- Holds one end of an upright lead screw; two alike per lift, 300 a year.
- Datum: screw axis and the block's upper face.
- Bearing: 608, 22 mm outside, 7 mm thick, fitted from above. In the lower block a cap with M3 screws at x ±14.5 keeps it down; in the upper block it must float.
- An M8 lock nut, 15 mm across corners, sits directly under the lower bearing.
- Spine: a flat face 28.3 mm in front of the axis, with M4 threads at x ±22, 7 mm below the datum face, 8.2 mm deep.
- A panel stands 14.5 mm behind the axis.
- Rubber buffers, 10 mm across, strike the lower block's top and the upper block's underside at x 21, 7.5 mm behind the axis.
- Thrust: 70 N running, 300 N in a jam.

Both ends get the same block, because a stepped seat serves a clamped bearing and a floating one alike. I mill it from 6061; foot and seat are cut in one set-up, so the axis stays true to the spine, and the seat is bored to H7.

The seat is 22 mm across and 7 mm deep, with a 0.5 mm lead-in. Below it a 19 mm bore clears the lock nut and leaves a shoulder of about 97 mm², so 300 N presses with 3 MPa.

The block is 14 mm high and 58 mm wide, which puts the whole buffer on its face. Behind the seat 3 mm of wall remains, just clear of the panel.

From foot to back it measures 42.3 mm. Counterbores 14.3 mm deep cut the grip to 28 mm, so a stock M4 × 35 screw enters the spine by 7 mm.

CAD program (OpenSCAD, mm):

```openscad
// Bearing block. For a 608 bearing: in the lower block a cap holds it on the shoulder, in the upper one it floats.
// The origin is on the screw axis at the block's underside; the datum face is at z = BLOCK_T.

$fn = 96;

SPINE_T = 12.7;
SCREW_Y = 41;
BLOCK_W = 58;
BLOCK_T = 14;
BLOCK_BACK = 14;
BLOCK_GRIP = 28;
BLOCK_SCREW_X = 22;
BLOCK_SCREW_D = 4.5;
BLOCK_HEAD_D = 8;
BLOCK_R = 2;
CAP_SCREW_X = 14.5;
CAP_THREAD_D = 3;
CAP_THREAD_DEPTH = 7;
BEARING_D = 22;
BEARING_T = 7;
BEARING_CLEAR = 19;
SEAT_LEAD = 0.5;
SIDES = [-1, 1];
PITCH = 0.5;                                // of the cap's M3 threads

BLOCK_FOOT = SPINE_T - SCREW_Y;
eps = 0.01;


module block_outline() {
    hull() {
        translate([-BLOCK_W / 2, BLOCK_FOOT])
            square([BLOCK_W, BLOCK_BACK - BLOCK_FOOT - BLOCK_R]);
        for (s = SIDES)
            translate([s * (BLOCK_W / 2 - BLOCK_R), BLOCK_BACK - BLOCK_R])
                circle(BLOCK_R);
    }
}


// Clearance bore, shoulder and bearing seat with its lead-in.
module bearing_seat() {
    rotate_extrude()
        polygon([
            [0, -eps],
            [BEARING_CLEAR / 2, -eps],
            [BEARING_CLEAR / 2, BLOCK_T - BEARING_T],
            [BEARING_D / 2, BLOCK_T - BEARING_T],
            [BEARING_D / 2, BLOCK_T - SEAT_LEAD],
            [BEARING_D / 2 + SEAT_LEAD + eps, BLOCK_T + eps],
            [0, BLOCK_T + eps]
        ]);
}


// Counterbored from the back, through to the foot.
module block_holes() {
    depth = BLOCK_BACK - BLOCK_FOOT;
    for (s = SIDES)
        translate([s * BLOCK_SCREW_X, BLOCK_BACK, BLOCK_T / 2])
            rotate([90, 0, 0]) {
                translate([0, 0, -eps])
                    cylinder(d = BLOCK_SCREW_D, h = depth + 2 * eps);
                translate([0, 0, -eps])
                    cylinder(d = BLOCK_HEAD_D, h = depth - BLOCK_GRIP + eps);
            }
}


// Blind threads, with the tap drill three pitches deeper.
module cap_threads() {
    drill_depth = CAP_THREAD_DEPTH + 3 * PITCH;
    for (s = SIDES)
        translate([s * CAP_SCREW_X, 0, BLOCK_T]) {
            translate([0, 0, -CAP_THREAD_DEPTH])
                cylinder(d = CAP_THREAD_D, h = CAP_THREAD_DEPTH + eps);
            translate([0, 0, -drill_depth])
                cylinder(d = CAP_THREAD_D - PITCH, h = drill_depth + eps);
        }
}


module block() {
    difference() {
        linear_extrude(BLOCK_T) block_outline();
        bearing_seat();
        block_holes();
        cap_threads();
    }
}

block();
```
